Wires run through the hollow axis of a robot joint and twist as it turns, up to a full turn each way. Where they leave the tube they would rub on its metal edge; this part prevents that.

- The aluminium tube has a 22 mm bore.
- The tube ends 2.5 mm inside a flange hub, whose bore there is 25 mm. Nothing may stand out beyond the hub's face.
- The wires form a bundle with an outer helix 18.7 mm across, which must pass freely.
- The part is fitted from the hub's side and must stay put for the life of the joint.
- There are three such joints in each arm, so 300 parts a year.

What matters here is a smooth mouth in very little space. The bush has a 24.8 mm collar that fills the 2.5 mm step in the hub and ends flush with its face. Behind it, a 21.8 mm neck reaches 4 mm into the tube. Both have 0.1 mm a side for glue.

The passage is 19.8 mm wide and leaves the helix about 0.5 mm all round. That makes the neck only 1 mm thick, which is enough because it carries no load beyond the wires' rubbing. The mouth is rounded to 1.5 mm where the wires bend away, and the inner end to 0.5 mm.

PA12 is tough and slides well on wire insulation. Printed from powder, the bush needs no tool. It comes out grainy, which would wear the insulation, so it must be tumbled until mouth and passage are smooth.

The part in CadQuery (millimetres):

```python
"""Large cable bush. Z = 0 is the tube's end; the mouth lies flush with the hub's face at Z = -2.5."""

import cadquery as cq


class Large:
    """Base, shoulder and elbow joint, size 25. Sizes in _r are radii."""
    # Strain wave gear and its input bearings
    tube_r, bore_r = 12.5, 11


HUB_H = 2.5

s = Large

inner, neck, collar = s.bore_r - 1.1, s.bore_r - 0.1, s.tube_r - 0.1
smallest, largest = cq.selectors.RadiusNthSelector(0), cq.selectors.RadiusNthSelector(-1)

result = (
    cq.Workplane("XY")
    .circle(collar).circle(inner).extrude(-HUB_H)
    .union(cq.Workplane("XY").circle(neck).circle(inner).extrude(4))
    .faces(">Z").edges(largest).chamfer(0.3)
    .faces(">Z").edges(smallest).fillet(0.5)
    .faces("<Z").edges(smallest).fillet(1.5)
)
```
